This link joins a palletizing robot's shoulder to its elbow, and leads the cables between them.

Datum: shoulder axis y; z toward the elbow, whose parallel axis is at z = 870.
- Shoulder drive: 245 mm output, twelve M12 on 190 mm, face at y = 132.
- Elbow drive: 160 mm output, twelve M10 on 120 mm and a 10 mm dowel on the same circle, face at y = 196. Both drives lie on the inner side; screws go in from outside.
- Six cables and hoses enter on the shoulder axis from outside. They leave forward near the elbow, through a 52 mm grommet.
- A cover goes on each hub on the outer side, with six M5 on 234 mm at the shoulder and on 160 mm at the elbow. The shoulder's has an 84 mm hole, through which the cables enter; the elbow's is closed. Behind the covers, sealing caps of 110 and 70 mm close the holes on the drives' axes.
- Hard stops strike the link 228 mm from the shoulder axis, at y = 102 to 118, and 135 mm from the elbow axis, at y = 168 to 178.
- Shoulder moment 2,500 N m steady, 7,000 peak; at that peak the shoulder's stop pushes with 31 kN.
- 40 a year.

The cables need a hollow link, and the stops need a metal that does not crack under a blow. A sand casting in ductile iron gives both, with one core for the whole cable way and its port.

The body is a closed box with 11 mm walls. It is 300 mm wide at the shoulder and about 195 mm at mid-length. There its section modulus is about 250 cm³, so 7,000 N m gives 28 MPa. The box leans outward, because the elbow's face lies 64 mm further out.

Each hub has an inner wall with a 6 mm deep pilot recess for the drive. The walls are 34 mm thick at the shoulder and 22 mm at the elbow. Wide mouths on the outer side, 216 and 142 mm, let the screws and a wrench in.

Two cast lugs meet the stops. The shoulder's is about 44 mm thick, and 31 kN on a 36 mm lever bends it to about 70 MPa. The wall under it needs more than the body's 11 mm: the same push would put about 1,290 N m into those and bend them to about 330 MPa, where ductile iron 400-15 yields at 250. So this wall is thickened inward, level with the hub's inner wall, from side to side and out to 290 mm from the shoulder axis. It is about 24 mm thick under the lug and 20 mm at its far edge. The lever to its middle is longer, and the moment 1,450 N m, but that bends it to only about 75 MPa. The cables still clear it by 15 mm. The port has a thickened pad.

The part in build123d (millimetres):

```python
"""Lower arm."""

import math
from bisect import bisect
from functools import cache
from itertools import accumulate
from types import SimpleNamespace as Sizes
from build123d import *

LOWER_ARM = 870
DRAFT, STOCK, LEAD = 1.5, 4, 0.8
FIT = 0.1
J2_LUG, J3_LUG = Sizes(r=228, w=44, l=50, y=102), Sizes(r=135, w=36, l=30, y=167)  # on the lower arm, for the hard stops: radius, size, and where they end
MARK = (4, 3)
J2_SEAT = 132
J3_SEAT = 196
PIPE_D = 60
PIPE_BORE = 52
ARM_PARTING = 216
ARM_WALL = 11
ARM_EXIT = (106, 230, 745)
# wall: the radius out to which the inner wall is thick; at the shoulder it reaches past the stop's lug, and carries it
SHOULDER_HUB = Sizes(z=0, seat=J2_SEAT, floor=166, face=248, boss=140, wall=290, rim=128, mouth=216, circle=234, hole=84, eye=110)
ELBOW_HUB = Sizes(z=LOWER_ARM, seat=J3_SEAT, floor=218, face=276, boss=98, wall=113, rim=89, mouth=142, circle=160, hole=0, eye=70)
R2 = Sizes(name="J2", od=325, body=284, carrier=245, length=112, flange=(24, 52), case=(304, 12, 12), out=(190, 12, 12), pin=None, through=False, spigot=0, hub=48, bore=0, stub=(12, 134), ratio=129, rated=3130, kg=44)
R3 = Sizes(name="J3", od=221, body=186, carrier=160, length=80, flange=(28, 48), case=(204, 8, 12), out=(120, 10, 12), pin=(10, 30), through=False, spigot=0, hub=38, bore=0, stub=(10, 97), ratio=121, rated=1220, kg=14)
THREAD = {3: (0.5, 3.4, 6.5), 4: (0.7, 4.5, 8), 5: (0.8, 5.5, 10), 6: (1, 6.6, 11), 8: (1.25, 9, 15), 10: (1.5, 11, 18), 12: (1.75, 13.5, 20), 16: (2, 17.5, 26), 20: (2.5, 22, 33)}
CUT = Mode.SUBTRACT


def at(origin, z=(0, 0, 1), x=None):
    """A place whose z points along z."""
    return Plane(origin, x_dir=x or ((1, 0, 0) if abs(z[0]) < 0.9 else (0, 1, 0)), z_dir=z).location


def polar(r, angle):
    return r * math.cos(math.radians(angle)), r * math.sin(math.radians(angle))


def circle(d, count, start=0.0):
    return [Pos(*polar(d / 2, start + 360 * k / count)) for k in range(count)]


def on(place, pattern):
    return [place * p for p in pattern]


def rod(d, z0, z1, place=Pos()):
    return place * Solid.make_cylinder(d / 2, abs(z1 - z0), Plane((0, 0, min(z0, z1))))


def cone(d0, d1, z0, z1, place=Pos()):
    return place * Solid.make_cone(d0 / 2, d1 / 2, abs(z1 - z0), Plane((0, 0, z0), z_dir=(0, 0, z1 - z0)))


def profile(corners):
    return Face(Wire.make_polygon([(r, 0, z) for r, z in corners]))


def seat(place, face, *steps, over=14):
    """A machined seat: a spot face of that diameter at the place, then bores (diameter, depth), the first with a lead-in."""
    return Sizes(place=place, face=face, steps=steps, over=over)


def cut_seats(*seats):
    for s in seats:
        corners, top = [(0, s.over), (s.face / 2, s.over), (s.face / 2, 0)], 0
        for k, (d, depth) in enumerate(s.steps):
            corners += [(d / 2 + LEAD, 0), (d / 2, -LEAD)] if k == 0 else [(d / 2, -top)]
            corners.append((d / 2, -depth))
            top = depth
        add(s.place * Solid.revolve(profile(corners + [(0, -top)]), 360, Axis.Z), mode=CUT)


def drill(places, d, depth, over=0):
    add([rod(d, over, -depth, p) for p in places], mode=CUT)


def tap(places, m, depth, through=False):
    """Tapped holes; a blind one is drilled two pitches deeper than its thread."""
    pitch = THREAD[m][0]
    drill(places, m, depth)
    if not through:
        drill(places, round(m - pitch + 0.01, 1), depth + 2 * pitch)


def pointed(places, d, depth, over=0):
    """Blind holes that end in the drill's point."""
    drill(places, d, depth, over)
    add([cone(d, 0, -depth, -depth - 0.3 * d, p) for p in places], mode=CUT)


def zero_marks(*places):
    """An axis stands at zero when the marks on its two links are in line."""
    pointed(places, *MARK, over=MARK[1])


def slab(outline, height, edge, draft=DRAFT):
    """A cast pad: the outline raised along its normal with draft, its top edge rounded."""
    solid = Solid.extrude_taper(outline, outline.normal_at() * height, draft)
    return solid.fillet(edge, solid.faces().sort_by(Axis(outline.center(), outline.normal_at()))[-1].edges())


def oblong(w, h, r, place=Pos()):
    face = Face.make_rect(w, h)
    return place * face.fillet_2d(r, face.vertices())


def section(x, y0, y1, z0, z1, n, mid, slope):
    """The outline across X at x: y0 to y1 wide at height mid, z0 to z1 high; n says how full it is above and below."""
    y, half, edges = (y0 + y1) / 2, (y1 - y0) / 2, []
    for high, power in zip((z1 - mid, z0 - mid), n):
        lean = min(slope * abs(high), 0.6 * half)
        turns = [k * math.pi / 400 for k in range(401)]
        rise = [abs(math.sin(t)) ** (2 / power) if 0 < k < 400 else 0 for k, t in enumerate(turns)]
        fine = [Vector(x, y + (half - lean * r) * math.copysign(abs(math.cos(t)) ** (2 / power), math.cos(t)), mid + high * r) for t, r in zip(turns, rise)]
        run = [0, *accumulate((b - a).length for a, b in zip(fine, fine[1:]))]
        marks = [(bisect(run, s := run[-1] * k / 12) - 1, s) for k in range(1, 12)]
        points = [fine[0], *(fine[i] + (fine[i + 1] - fine[i]) * ((s - run[i]) / (run[i + 1] - run[i])) for i, s in marks), fine[-1]]
        ways = [Vector(0, -lean, way * high).normalized() * (run[-1] / 12) for way in (1, -1)]
        edges.append(Edge.make_spline(points, ways, parameters=list(range(13)), scale=False))
    return Wire(edges)


def barrel_end(row, depth):
    """Rows that close an end as a barrel about z."""
    x, y0, y1, z0, z1, n, mid = row
    y, out = (y0 + y1) / 2, []
    for f in (0.12, 0.2, 0.3, 0.4, 0.5, 0.6, 0.7, 0.8, 0.87, 0.93, 0.97, 0.99, 1):
        fz = 1 - (1 - f) ** 4 * 1.3
        out.append((x + depth * (1 - math.sqrt(1 - f * f)), y + (y0 - y) * f, y + (y1 - y) * f, mid + (z0 - mid) * fz, mid + (z1 - mid) * fz, n, mid))
    return out


def even(rows):
    """Rows at even steps, on curves that pass through the given ones and never overshoot them."""
    flat = [(*r[:5], *(r[5] if isinstance(r[5], tuple) else (r[5], r[5])), r[6]) for r in rows]
    steps = [math.hypot(b[0] - a[0], max(abs(v - u) for u, v in zip(a[1:5], b[1:5]))) for a, b in zip(flat, flat[1:])]
    rates = [[(v - u) / h for u, v in zip(a, b)] for a, b, h in zip(flat, flat[1:], steps)]
    slopes = [rates[0], *([2 * p * q / (p + q) if p * q > 0 else 0 for p, q in zip(a, b)] for a, b in zip(rates, rates[1:])), rates[-1]]
    out, count = [], min(max(round(sum(steps) / 15), 12), 40)
    for i in range(count):
        s, k = i * sum(steps) / (count - 1), 0
        while k < len(steps) - 1 and s > steps[k]:
            s, k = s - steps[k], k + 1
        t, h = s / steps[k], steps[k]
        r = [(1 + 2 * t) * (1 - t) ** 2 * a + t * (1 - t) ** 2 * h * p + t * t * (3 - 2 * t) * b + t * t * (t - 1) * h * q for a, b, p, q in zip(flat[k], flat[k + 1], slopes[k], slopes[k + 1])]
        out.append((*r[:5], (r[5], r[6]), r[7]))
    return out


def body(rows, mid=0, wall=0.0, ends=(0, 0), plane=Plane.XY):
    """A smooth solid along X through rows (x, y0, y1, z0, z1, n), with draft from the parting at z = mid.
    ends: radii of barrels that close it; with wall, the room inside."""
    rows = [(r[0], *(r[i] + wall * (1 if i % 2 else -1) for i in range(1, 5)), r[5], mid) for r in rows]
    for way, radius in zip((1, -1), ends):
        if radius:
            first, *rest = rows[::way]
            rows = (barrel_end((first[0] + way * wall, *first[1:]), way * (radius - wall)) + rest)[::way]
    rows = even(rows)
    near = [(rows[max(k - 1, 0)], rows[min(k + 1, len(rows) - 1)]) for k in range(len(rows))]
    steep = [min(math.hypot(1, max(abs(b[1] - a[1]), abs(b[2] - a[2])) / (b[0] - a[0])), 4) for a, b in near]
    return Solid.make_loft([plane * section(*r, math.tan(math.radians(DRAFT)) * s) for r, s in zip(rows, steep)])


UPRIGHT = Plane((0, 0, 0), x_dir=(0, 0, 1), z_dir=(0, 1, 0))  # rows run up z; a row gives z, x0, x1, y0, y1
LEFT = (0, 1, 0)
RIGHT = (0, -1, 0)
AHEAD = (1, 0, 0)


def out_bolts(r):
    return circle(r.out[0], r.out[2], 180 / r.out[2])


def out_pin(r):
    return Pos(r.out[0] / 2, 0)


ARM_ROWS = [(-150, -150, 150, 134, 243, (4, 5)), (10, -150, 150, 134, 243, (4, 5)), (130, -132, 130, 138, 252, 4), (270, -112, 110, 148, 270, 3.6), (440, -100, 98, 162, 282, 3.4),
            (620, -96, 94, 178, 282, 3.4), (770, -103, 102, 192, 274, 3.8), (860, -108, 108, 195, 270, 4), (LOWER_ARM + 108, -108, 108, 195, 270, 4)]
ARM_ENDS = (150, 108)
HUBS = ((SHOULDER_HUB, R2), (ELBOW_HUB, R3))
ARM_INSIDE = [seat(at((0, hub.seat - 6, hub.z), RIGHT), 2 * hub.boss + 4, (r.carrier + FIT, 6), over=6) for hub, r in HUBS]
ARM_OUTSIDE = [seat(at((0, hub.face, hub.z), LEFT), 2 * hub.rim + 4, (hub.mouth, 26), (hub.mouth - 4, hub.face - hub.floor), over=12) for hub, r in HUBS]
ARM_PORT, PORT_PAD = at(ARM_EXIT, AHEAD), (-24, 50)  # the cable port, and its pad's faces from the parting
ARM_LUGS = ((J2_LUG, J2_LUG.r, 156), (J3_LUG, LOWER_ARM - J3_LUG.r, 198))  # each with its height on the arm, and its root in the wall


@cache
def lower_arm_skin():
    with BuildPart() as arm:
        add(body(ARM_ROWS, ARM_PARTING, ends=ARM_ENDS, plane=UPRIGHT))
        for hub, _ in HUBS:
            axis = at((0, 0, hub.z), LEFT)
            add(cone(2 * hub.boss, 2 * hub.boss - 6, ARM_PARTING - 6, hub.seat - 6 - STOCK, axis))
            add(cone(2 * hub.rim + 3, 2 * hub.rim - 1, ARM_PARTING + 6, hub.face + STOCK, axis))
        pad = oblong(40, PIPE_D + 16, 10, at((ARM_EXIT[0] - 20, ARM_PARTING, ARM_EXIT[2]), LEFT))
        add([slab(pad, PORT_PAD[1], 6), slab(-pad, -PORT_PAD[0], 6)])
        for lug, z, root in ARM_LUGS:
            add(slab(oblong(lug.w + 2, lug.l, 6, at((0, root, z), RIGHT)), root - lug.y, 3))
    return arm.part


@cache
def lower_arm_room():
    with BuildPart() as room:
        add(body(ARM_ROWS, ARM_PARTING, ARM_WALL, ARM_ENDS, UPRIGHT))
        for hub, _ in HUBS:
            axis = at((0, 0, hub.z), LEFT)
            add([rod(2 * hub.wall, 100, hub.floor + 3, axis), rod(2 * hub.rim, hub.face - 15, hub.face + 40, axis)], mode=CUT)
            add(rod(hub.mouth - 8, hub.floor + 3, hub.face + 40, axis))
        add(rod(PIPE_BORE, -40, 36, ARM_PORT))
    return room.part


with BuildPart() as arm:
    add(lower_arm_skin())
    add(lower_arm_room(), mode=CUT)
    cut_seats(*ARM_INSIDE, *ARM_OUTSIDE)
    for hub, r in HUBS:
        drill(on(at((0, hub.floor, hub.z), LEFT), out_bolts(r)), THREAD[r.out[1]][1], hub.floor - hub.seat)
        drill([at((0, hub.floor, hub.z), LEFT)], hub.eye, hub.floor - hub.seat)
        tap(on(at((0, hub.face, hub.z), LEFT), circle(hub.circle, 6)), 5, 9)
    drill([at((0, ELBOW_HUB.floor, LOWER_ARM), LEFT) * out_pin(R3)], R3.pin[0] + FIT, ELBOW_HUB.floor - ELBOW_HUB.seat)  # the pilot centres, the dowel only clocks, the bolts carry the torque
    zero_marks(*(at((0, lug.y, z), RIGHT) for lug, z, _ in ARM_LUGS))

result = arm.part
```
